- Removable holder for a ceramic fibre ring round the foot of a gas chromatograph's detector, which hangs into a 300 °C oven with a fan.
- Datum: the downward-facing shoulder of the detector's stainless bottom nut.
- Below the shoulder the nut has a 1.3 mm relief, then 4.2 mm of M10 x 0.75 male thread, ending 5.5 mm down. This is the only thing to fix to.
- Above the shoulder the nut is 16.2 mm across its corners. The fibre ring round it is 31.5 mm outside, 17 mm inside and 20 mm high, and starts at datum.
- The oven's roof is 32.8 mm above datum. The nearest edge of the oven's mouth is 30 mm from the axis.
- The column hangs from the nut with its own small nut, 7.3 mm across corners. The holder must come off past it.
- Carries its own weight and the ring's. Yearly need: 1,500.

The only fixing is a short fine thread on the axis, so the cup screws on by its own floor. Thread, seat and bore are concentric, which makes it a turned part.

The floor is 6 mm thick and tapped M10 x 0.75 right through. It covers the 5.5 mm stub, uses about five turns, and stops against the nut's shoulder. The thread's core is 9.25 mm, so the unscrewed cup drops past the 7.3 mm column nut.

The bore is 32 mm, 0.25 mm clear round the fibre ring, which rests on the floor. The 2 mm wall goes on 9 mm above the ring and ends 3.8 mm below the roof, leaving the fan's air only a narrow way in.

Most of the bar becomes chips, and aluminium cuts fast. It loses much of its strength at 300 °C, but here it carries only about 30 g of its own and a light ring.

CAD program (OpenSCAD, mm):

```openscad
// Detector cup. z = 0 is its underside; the datum, where the nut's shoulder meets the floor, is at z = 6.

$fn = 96;

eps = 0.01;

d = 36;
length = 35;
below_d = 10;
above_d = 32;
above_depth = 29;

// The chamfer on an end
end_break = 0.2;

module piece() {
    r = d / 2;
    c = end_break;
    rotate_extrude()
        polygon([
            [0, 0], [r - c, 0], [r, c],
            [r, length - c], [r - c, length], [0, length]
        ]);
}

difference() {
    piece();

    translate([0, 0, -eps])
        cylinder(d = below_d, h = length - above_depth + 2 * eps);

    translate([0, 0, length - above_depth])
        cylinder(d = above_d, h = above_depth + eps);
}
```
